For the folding mast of a drone, design the upper half of the hinge. Heights are from the joint face, distances from the mast's axis.

The lower half is a 28 mm round sleeve, flat on top. Two ears, 8.1 mm apart, hold an M4 bolt at height 0, 21 mm to the right. In its back is a slot with a flat floor, 1.7 mm deep and 13.4 mm wide, from 4 to 10 mm below the face. The mast tube above is 20 mm across and starts at 8.5; a 3.5 mm tapping screw enters it at 20.5, from the back, turned 45 degrees away from the bolt. A 4 mm lead runs up the middle.

The upper mast carries only a small receiver. It folds 90 degrees to the right, must stop firmly at both ends, stay upright in flight and be released with one thumb. One a craft, 100 a year.

The load is small but the part has many duties: sleeve, hinge, two stops and a catch. Printed in PA12 it is one piece, and the material is tough enough to bend as a spring.

The sleeve is 28 mm outside and bored 20.3 mm for the tube, with a 10 mm opening below for the lead. Its flat end stops the mast upright on the lower half. An 8 mm tongue enters the ears, and a heel on it, 7 mm below the bolt, lands on the side of the lower sleeve when the mast lies flat.

At the back a strip 3 mm thick and 8 mm wide hangs down, with a barb that enters the slot. It is free over 26 mm. The barb must move 1.4 mm to clear the sleeve, which strains the strip by about 0.9%. A tail below the barb gives the thumb its hold.

The model, in build123d:

```python
"""Mast tongue. Its latch hooks into the fork's sleeve when the mast stands, and its heel lands on it when the mast lies flat."""

from build123d import *

UP = (Align.CENTER, Align.CENTER, Align.MIN)
DOWN = (Align.CENTER, Align.CENTER, Align.MAX)
TAPPING_CLEAR = 3.9
MAST_D = 20
MAST_PIVOT_X = 21
MAST_SLEEVE_D = 28
MAST_SLEEVE_L = 43
MAST_SEAT = 8.5
MAST_PIN_IN = 12
MAST_PIN_SEAT = 13.5
MAST_EAR_R = 6.5
MAST_TONGUE_T = 8
LATCH_Y = 15
LATCH_T = 3
LATCH_W = 8
LATCH_ROOT = 22
LATCH_HOOK = -4.2
LATCH_BARB = 2.4


def outline(points, plane=Plane.XY):
    """A closed polygon on a plane, to extrude or revolve."""
    with BuildSketch(plane) as sketch:
        Polygon(*points, align=None)
    return sketch.sketch


FROM_BACK = Rot(0, 0, -45)  # the mast's screws enter from behind, beside the latch


def screw_seat(height, seat):
    """The room for a tapping screw that enters a sleeve from -x, its head at the radius seat."""
    with BuildPart() as room:
        with Locations(Plane((-seat, 0, height), z_dir=(-1, 0, 0))):
            Cylinder(TAPPING_CLEAR / 2, seat, align=DOWN)
            Cylinder(3.6, 10, align=UP)
    return room.part


def mast_sleeve(way):
    """Half of the mast's hinge without its ears: up (1) or down (-1) from the joint face."""
    r, bore = MAST_SLEEVE_D / 2, (MAST_D + 0.3) / 2
    section = [(5, 0), (r, 0), (r, MAST_SLEEVE_L - 14), (r - 1.5, MAST_SLEEVE_L - 12), (r - 1.5, MAST_SLEEVE_L), (bore + 0.5, MAST_SLEEVE_L), (bore, MAST_SLEEVE_L - 0.5), (bore, MAST_SEAT), (5, MAST_SEAT)]
    with BuildPart() as sleeve:
        revolve(outline([(x, way * z) for x, z in section], Plane.XZ), Axis.Z)
        add(FROM_BACK * screw_seat(way * (MAST_SEAT + MAST_PIN_IN), MAST_PIN_SEAT), mode=Mode.SUBTRACT)
    return sleeve.part


heel = MAST_SLEEVE_D / 2 - MAST_PIVOT_X
with BuildPart() as tongue:
    add(mast_sleeve(1))
    with BuildSketch(Plane.XZ):
        Polygon((11, 0.5), (MAST_PIVOT_X, 0.5), (MAST_PIVOT_X, heel), (MAST_PIVOT_X + 10, heel), (MAST_PIVOT_X + 10, -2), (11, 22), align=None)
        with Locations((MAST_PIVOT_X, 0)):
            Circle(MAST_EAR_R)
            Circle(4.2 / 2, mode=Mode.SUBTRACT)
    extrude(amount=MAST_TONGUE_T / 2, both=True)
    with Locations((0, LATCH_Y, 0)):
        Box(LATCH_W + 6, 2 * LATCH_BARB + 0.6, LATCH_ROOT, align=UP, mode=Mode.SUBTRACT)
    tail = LATCH_HOOK - 5.5
    latch = [
        (-3, LATCH_ROOT + 7), (LATCH_T, LATCH_ROOT + 3), (LATCH_T, tail), (LATCH_T + 3, tail - 7), (3, tail - 7), (0, tail),
        (-LATCH_BARB, LATCH_HOOK - 1.2), (-LATCH_BARB, LATCH_HOOK), (0, LATCH_HOOK), (0, LATCH_ROOT), (-3, LATCH_ROOT + 1),
    ]
    extrude(outline([(LATCH_Y + y, z) for y, z in latch], Plane.YZ), LATCH_W / 2, both=True)

result = tongue.part
```
